This wall parts a shaker's warm chamber from the air duct behind it. Datum: x from the middle, y from the front, z from the bench.

- The chamber is 925 mm wide, its ceiling at z = 621 mm. The wall enters through a front opening of 925 x 390 mm.
- Brackets at y = 550 mm take 4.2 mm tapping screws at x = ±385, z = 465 and 605, and at x = ±425, z = 282.
- Two fans at z = 308, their blades starting at y = 559 mm, draw up to 360 m³/h from the chamber. A baffle at z = 342 parts them from heaters at z = 440 (200 °C). Warm air returns above. Fingers must reach neither.
- Hooks on the shaking table pass beneath, up to z = 244.
- It carries a thermostat (knob 44 mm, x = 0, z = 588; M4 screws at x = ±32), an M4 earth stud (x = -55, z = 550) and a covered port, 18 x 55 mm (x = 385, z = 400).
- Wiped with detergent and 70% ethanol.
- 800 yearly.

Wet cleaning calls for stainless steel, so the wall is 1 mm 304, laser cut, bent once and passivated. At 922 mm wide it passes the front opening with 1.5 mm on each side.

It ends at z = 265 mm, 21 mm above the table's hooks. That long lower edge is held only near its ends, so it is folded back 10 mm to keep it stiff.

The grilles follow the air. Below the baffle, 160 slots feed the fans; near the top, 70 slots in two groups let warm air out on either side of the thermostat. Each upper slot is 31 x 7 mm and opens about 206 mm². Together they open 145 cm², so 0.1 m³/s leaves at about 7 m/s at most.

The lower slots are narrower, to keep fingers from the fans. Behind a slot 7 mm wide, ISO 13857 asks for 20 mm to the hazard. The heaters lie 100 mm below the upper slots, but the fans' blades start only 10 mm behind the wall's face, 10 mm too near for such a slot. So the lower slots are 31 x 4 mm, and that width needs only 2 mm of distance. Eight rows of 20 at a pitch of 7.5 mm open 193 cm² and draw at about 5 m/s.

Six 4.8 mm holes meet the brackets. The other openings take the thermostat, the port with its cover screws, and the earth stud.

The part in FreeCAD (millimetres):

```python
"""Rear wall."""

import math

import FreeCAD as App
import Part
from FreeCAD import Vector


def both(*places):
    """Each place and its mirror image across x = 0, the left one first."""
    return [(side * x, *rest) for x, *rest in places for side in (-1, 1)]


SIDES = (-1, 1)
CLEAR = {3: 3.4, 4: 4.5, 5: 5.5, 6: 6.6}  # clearance holes
PILOT, TAPPING_CLEAR = 3.3, 4.8  # for tapping screws 4.2
SKIN = 1
INNER = 462.5
CEILING = 621
WALL_Y = 549
WALL_Z = 265
GRILLE_PITCH, GRILLE_SLOT = (35.5, 10.5), (31, 7)
FAN_PITCH, FAN_SLOT = (35.5, 7.5), (31, 4)  # keeps fingertips from the blades, 10 mm behind the wall's face
GRILLES = [((0, 308), (20, 8), FAN_PITCH, FAN_SLOT),
           ((-200, 588), (7, 5), GRILLE_PITCH, GRILLE_SLOT),
           ((200, 588), (7, 5), GRILLE_PITCH, GRILLE_SLOT)]
WALL_SCREWS = both((385, 465), (385, 605))
CLEAT_SCREWS = both((425, 282))
PORT = (385, 400)
PORT_SCREWS = [(PORT[0] + 16 * side, PORT[1]) for side in SIDES]
THERMOSTAT = (0, 588)
THERMOSTAT_D, THERMOSTAT_SCREWS = 44, both((32, THERMOSTAT[1]))
WALL_EARTH = (-55, 550)
Y = Vector(0, 1, 0)

# Cutters stand out by one thickness on each side of the wall
CUT_Y, CUT_DEPTH = WALL_Y - SKIN, 3 * SKIN


def folded_sheet():
    """The wall with its foot bent to the rear, with an inside radius of one thickness."""
    x = 1.5 - INNER
    top, rear = CEILING - 1, WALL_Y + 10
    bend_y, bend_z = WALL_Y + 2 * SKIN, WALL_Z + 2 * SKIN

    def point(y, z):
        return Vector(x, y, z)

    def bend(radius):
        middle = radius * math.sqrt(0.5)
        return Part.Arc(point(bend_y - radius, bend_z),
                        point(bend_y - middle, bend_z - middle),
                        point(bend_y, bend_z - radius)).toShape()

    profile = Part.Face(Part.Wire([
        Part.makeLine(point(WALL_Y, top), point(WALL_Y, bend_z)),
        bend(2 * SKIN),
        Part.makeLine(point(bend_y, WALL_Z), point(rear, WALL_Z)),
        Part.makeLine(point(rear, WALL_Z), point(rear, WALL_Z + SKIN)),
        Part.makeLine(point(rear, WALL_Z + SKIN), point(bend_y, WALL_Z + SKIN)),
        bend(SKIN),
        Part.makeLine(point(WALL_Y + SKIN, bend_z), point(WALL_Y + SKIN, top)),
        Part.makeLine(point(WALL_Y + SKIN, top), point(WALL_Y, top)),
    ]))
    return profile.extrude(Vector(2 * (INNER - 1.5), 0, 0))


def slot(place, size):
    x, z = place
    r = size[1] / 2
    half = size[0] / 2 - r  # from the middle to the centre of each round end

    def point(u, v):
        return Vector(x + u, CUT_Y, z + v)

    wire = Part.Wire([
        Part.makeLine(point(-half, -r), point(half, -r)),
        Part.Arc(point(half, -r), point(half + r, 0), point(half, r)).toShape(),
        Part.makeLine(point(half, r), point(-half, r)),
        Part.Arc(point(-half, r), point(-half - r, 0), point(-half, -r)).toShape(),
    ])
    return Part.Face(wire).extrude(Y * CUT_DEPTH)


def rounded_pad(place, size, radius):
    corner = Vector(place[0] - size[0] / 2, CUT_Y, place[1] - size[1] / 2)
    box = Part.makeBox(size[0], CUT_DEPTH, size[1], corner)
    return box.makeFillet(radius, [e for e in box.Edges if e.BoundBox.YLength > SKIN])


def holes(places, d):
    return [Part.makeCylinder(d / 2, CUT_DEPTH, Vector(x, CUT_Y, z), Y) for x, z in places]


def grid(centre, pitch, count):
    return [(centre[0] + (i - (count[0] - 1) / 2) * pitch[0],
             centre[1] + (j - (count[1] - 1) / 2) * pitch[1])
            for i in range(count[0]) for j in range(count[1])]


wall = folded_sheet()
cutters = [slot(s, size) for centre, count, pitch, size in GRILLES for s in grid(centre, pitch, count)]
cutters.append(rounded_pad(PORT, (18, 55), 3))
for places, d in ((WALL_SCREWS + CLEAT_SCREWS, TAPPING_CLEAR), (PORT_SCREWS, PILOT), ([WALL_EARTH], 4),
                  ([THERMOSTAT], THERMOSTAT_D + 1), (THERMOSTAT_SCREWS, CLEAR[4])):
    cutters += holes(places, d)

result = wall.cut(cutters)
Part.show(result)
```
